Dealers take off the tail cover of an outdoor robot at every service, and this part, one at each side of the opening behind it and 200 a year, gives the cover's screws something to hold in. Two M5 × 12 screws, 44 apart on an upright line, pass through the 3 mm cover and the 3 mm ABS wall of the shell and are tightened to about 2 N m; the opening's edge runs 10 mm to one side of that line and must stay free for drawers to pass, and on the other side there are 20 mm of free wall. Nobody can reach behind the wall with a spanner, and the place is damp.

Threads in a 3 mm plastic wall would strip, and loose nuts cannot be held from behind. So both threads go into one metal bar that is bonded to the inside of the shell: 6061 flat bar, sawn to length and tapped.

It is 20 wide, which brings its edge flush with the opening and no further. Of the screw's 12 mm, 6 go through cover and wall, and the other 6 engage in the 8 mm thickness: 1.2 diameters.

The length of 64 leaves 10 mm beyond each thread's centre and gives the bond its area. Tightening one screw with 2 N m twists the bar on its glue; over 20 × 64 mm that is about 0.14 MPa at the corners, which a structural adhesive bears easily. Once tight, the screws press the bar against the wall. Aluminium does not rust in the damp.

The part in CadQuery (millimetres):

```python
"""Nut plate."""

import cadquery as cq

NUT_PLATE, NUT_PLATE_PITCH = (20, 64, 8), 44

result = (
    cq.Workplane("XY")
    .box(*NUT_PLATE, centered=(True, True, False))
    .faces(">Z")
    .workplane(origin=(0, 0, NUT_PLATE[2]))
    .pushPoints([(0, s * NUT_PLATE_PITCH / 2) for s in (-1, 1)])
    .hole(5)
)
```
